An M6 bolt clamps a hollow post between two plates on a walker's frame, and tightening it would squash the post. This piece goes inside the post, round the bolt, and carries the clamping force of about 4 kN. The post is 25.4 mm square aluminium tube with 2 mm walls; the bolt crosses it at right angles, through both walls. One wall may be opened up to 10 mm round the bolt, while the other keeps its 6.6 mm hole. Eighty are needed a year.

The force must pass from one plate to the other without bending the post's walls. A steel tube round the bolt does it, sawn to length from stock.

It slides in through the opened wall and rests on the inside of the far wall. Its length is therefore 25.4 − 2 = 23.4 mm: one end lies flush with the post's outer face, and the other can't fall through the 6.6 mm hole. The far wall is squeezed flat between sleeve and plate, which does it no harm.

The tube is 9.525 mm across with a 1.5 mm wall. The outside passes a 9.7 mm hole, within the 10 mm allowed, and the 6.5 mm bore clears the bolt. Its ring of metal measures π × 8.03 × 1.5 = 38 mm², so 4 kN gives 106 MPa, less than half of mild steel's yield strength.

The part in CadQuery (millimetres):

```python
"""Post sleeve."""

import cadquery as cq

POST = 25.4
POST_WALL = 2
POST_SLEEVE = (9.525, 1.5, 9.7)  # diameter, wall and hole of the sleeves that keep bolts from crushing a post

CRUSH_SLEEVE_L = POST - POST_WALL


def pipe(d, wall, length):
    return cq.Workplane("XY").circle(d / 2).circle(d / 2 - wall).extrude(length)


result = pipe(*POST_SLEEVE[:2], CRUSH_SLEEVE_L)
```
